Two fixed points are needed on the floor of a server slide's moving inner channel. One swings a catch aside as the channel comes home. The other meets a fin and ends the closing travel. One design should serve both.

- The floor is 1.2 mm thick, and the server lies flat against its underside.
- Heights above the floor's upper face: the catch fills 2.1 to 5.1 mm, and the fin hangs down to 0.4 mm.
- Small steps on the next member hang down to 4.0 mm and pass the first point with no side gap.
- The fin is 1.2 mm thick and is met edge on.
- The catch's edge slides along the point at each closing.
- Load: half of a 50 N hand push, 25 N, plus knocks when the server is pushed home.
- 240,000 a year, fitted without welding.

Height is the main choice. The pin must overlap the catch, which starts 2.1 mm up, and pass under steps at 4.0 mm. At 3.8 mm it engages the catch by 1.7 mm and the fin by 3.4 mm, and clears the steps by 0.2 mm.

It is a plain round pin, 4 mm in diameter, cold headed from C10C wire. Being round, it needs no orientation at assembly and gives the catch a smooth edge to ride on. The top edge is rounded to 0.2 mm.

A 2.4 mm tail goes through the floor and is flared to 3.5 mm in a countersink, flush for the server. The 0.8 mm shoulder seats on the floor.

At 25 N, 2.1 mm up, the tail sees 53 N mm over 1.36 mm³, or 39 MPa. Nothing cushions this stop, so hard knocks remain its weak point.

The model, in CadQuery:

```python
"""Trip pin, drawn upside down: z = 0 is the floor's upper face, and the head stands toward -z."""

import cadquery as cq

MEMBER_T = 1.2
ROOF = 5  # from the floor's underside; all that the channel carries stays below this
STOP_D = 4
TAIL_D = 2.4
TAIL_SINK = 3.5


def flared(z, d=TAIL_D, sink=TAIL_SINK):
    """A tail, set flush in its countersink at z."""
    return [(d / 2, z - (sink - d) / 2), (sink / 2, z), (0, z)]


def pin_head(height):
    return [(0, -height), (STOP_D / 2, -height), (STOP_D / 2, 0), (TAIL_D / 2, 0)]


profile = pin_head(ROOF - MEMBER_T) + flared(MEMBER_T)

result = (
    cq.Workplane("XZ")
    .polyline(profile)
    .close()
    .revolve(360, (0, 0, 0), (0, 1, 0))
    .faces("<Z")
    .edges()
    .fillet(0.2)
)
```
